We need a post for each side of a spraying drone's body. It ties two centre plates together at the waist and gives the canopy's side something to screw to. Take the body's centre as datum, x outward, z up.

The plates' inner faces lie at z = ±22.5. Each plate is 1.5 mm thick and has 3.4 mm holes at x = 106, y = ±9. The body wall is 2 mm thick. Its inner face is at x = 120 at mid-height and leans inward by 3 degrees both above and below. The canopy half of that wall has 3.4 mm holes at y = ±9, z = 9, square to the wall. All the screws are M3 x 8.

The arms are clamped elsewhere, so the post carries only the canopy and the squeeze of its screws. The canopy comes off for service, and spray mist may get in. Quantity: 4,000 a year.

The profile is the same all along y, so I extrude it in 6063-T6, saw it to length, and drill and tap it in a jig. Anodising protects it from the mist.

The section is a C, open toward the body's centre. Its flanges meet the plates at 45 mm and are 5 mm thick, so an M3 x 8 through a 1.5 mm plate fills the whole thread. The web is 6 mm thick at mid-height, which matches the 6 mm of screw left after the canopy's wall. A solid block of the same outline would have more than twice the section and add nothing for this load.

The outer face leans 3 degrees each way from mid-height and lies flat on the wall, so the screws don't bend it. The two canopy threads are square to that face. A length of 26 mm leaves 4 mm beyond each hole's centre.

The model, in build123d:

```python
"""Side post."""

import math
from build123d import *

WALL = 2
DRAFT = 3
NOSE_Y, TAIL_Y, WAIST_X = -174, 180, 122
FACET = (93, 140)  # ends of the face that an arm leaves by
BODY_PLAN = [(62, NOSE_Y), (FACET[0], -FACET[1]), (FACET[1], -FACET[0]), (FACET[1], -56), (WAIST_X, -22),
             (WAIST_X, 22), (FACET[1], 56), FACET[::-1], FACET, (52, TAIL_Y)]
PLATE_GAP = 45
POST_L, POST_X, POST_SCREW_Y, CANOPY_SCREW_Z = 26, 106, 9, 9


def tan(angle):
    return math.tan(math.radians(angle))


Z = Vector(0, 0, 1)


def outline(points, plane=Plane.XY, radius=0, inset=0):
    """A closed sketch through points, moved in by inset, with its corners rounded."""
    turn = sum(a[0] * b[1] - b[0] * a[1] for a, b in zip(points, [*points[1:], points[0]]))
    with BuildSketch(plane) as sketch:
        Polygon(*(points if turn > 0 else points[::-1]), align=None)
        if inset:
            offset(amount=-inset, kind=Kind.INTERSECTION)
        if radius:
            fillet(sketch.vertices(), radius)
    return sketch.sketch


def boss(start, way, d, length, taper=0, mode=Mode.ADD):
    with BuildSketch(Plane(start, z_dir=way)) as sketch:
        Circle(d / 2)
    extrude(sketch.sketch, length, taper=taper, mode=mode)


def bore(start, way, d, length, taper=0):
    boss(start, way, d, length, taper, Mode.SUBTRACT)


def cross_hole(centre, way, d, length=120):
    bore(Vector(centre) - way * length / 2, way, d, length)


SIDES = {"right": Rot(0, 0, 0), "left": Rot(0, 0, 180)}
TABS = [Location(Plane((side * (a[0] + b[0]) / 2, (a[1] + b[1]) / 2), x_dir=(side * (b[1] - a[1]), a[0] - b[0]), z_dir=Z))
        for a, b in (BODY_PLAN[:2], BODY_PLAN[-2:]) for side in (1, -1)]  # on the seam, x outward
CANOPY_SCREWS = [seam * Pos(-CANOPY_SCREW_Z * tan(DRAFT), 0, CANOPY_SCREW_Z) * Rot(0, 90 - DRAFT, 0)
                 for seam in [*[side * Pos(WAIST_X, y) for side in SIDES.values() for y in (-POST_SCREW_Y, POST_SCREW_Y)], *TABS]]


def point(frame, x=0, y=0, z=0):
    return (frame * Pos(x, y, z)).position


def way(frame, direction):
    return point(frame, *direction) - frame.position


def post_section():
    face, top, inner = WAIST_X - WALL, PLATE_GAP / 2, POST_X - 5
    half = [(face, 0), (face - top * tan(DRAFT), top), (inner, top), (inner, top - 5), (face - 6, top - 5)]
    return outline([*half, *[(x, -z) for x, z in half[:0:-1]]], radius=1)


with BuildPart() as post:
    extrude(Plane.XZ * post_section(), POST_L / 2, both=True)
    for y in (-POST_SCREW_Y, POST_SCREW_Y):
        cross_hole((POST_X, y, 0), Z, 3)
    for screw in CANOPY_SCREWS[:2]:
        bore(screw.position, -way(screw, Z), 3, 10)

result = post.part
```
